A control link that keeps a pallet truck's castor upright swings on a short pin beside its support.

- The support is a 15 mm steel plate with a 16 mm bore, in which the pin is set with retaining compound so that it can't turn.
- The link is 12 mm thick, 0.5 mm away from the support. It has a PTFE-lined bush with a 16 mm bore, 12 mm long, whose 1 mm flange lies on the link's far side.
- The link pulls or pushes with up to 7.3 kN across the pin and swings 41 degrees at each lift.
- There is nothing on the link's far side to hold the pin's other end.
- The link must not wander along the pin by more than about 1 mm.
- Floor dust, no regular greasing.
- 800 pieces a year.

With support on one side only, the pin is a cantilever. The bush's 12 mm include its flange, so its middle is 7.5 mm from the support's face, and 7.3 kN bends the pin by 55 N m there. At 16 mm diameter that is 136 MPa.

Wear matters more than strength. The bush sees 7,300 / (16 × 12) = 38 MPa and needs a hard, smooth partner, so the pin is cut from hardened ground shafting. The surface is bought ready, and the lathe only cuts to length, chamfers and grooves.

Link, flange, gap and support add up to 28.5 mm. Two circlip grooves hold 29 mm between them, which leaves 0.5 mm of play. The link can use the 0.5 mm gap as well, and each 1 mm circlip has 0.1 mm of play in its groove, so the link wanders by 0.85 mm with the pin set midway, but by 1.2 mm at worst. So the pin must be set midway, with 3.25 mm standing out of the support. With 3 mm beyond each groove's inner edge the pin is 35 mm long.

The part in CadQuery (millimetres):

```python
"""Stub pin."""

import cadquery as cq

BLOCK_X = 63  # from the castor's middle to the support's; ARM_X runs to the link's far side
PIN_D = 16
RUN = 0.04
PIN_GROOVE = (15.2, 1.1)
ARM_X = 43
BLOCK_T = 15


def turned(profile):
    """A solid of revolution about z, from points (radius, z)."""
    return cq.Workplane("XZ").polyline(profile).close().revolve(360, (0, 0, 0), (0, 1, 0))


def grooved_pin(d, between, groove, width, play=RUN):
    """A pin with a DIN 471 groove at each end, between apart."""
    r, g, half = (d - play) / 2, groove / 2, between / 2
    end = [(r, half), (g, half), (g, half + width), (r, half + width), (r, half + 2.5), (r - 0.5, half + 3), (0, half + 3)]
    return turned([(x, -z) for x, z in end[::-1]] + end)


STUB_GRIP = BLOCK_X + BLOCK_T / 2 - ARM_X + 1.5

result = grooved_pin(PIN_D, STUB_GRIP, *PIN_GROOVE)
```
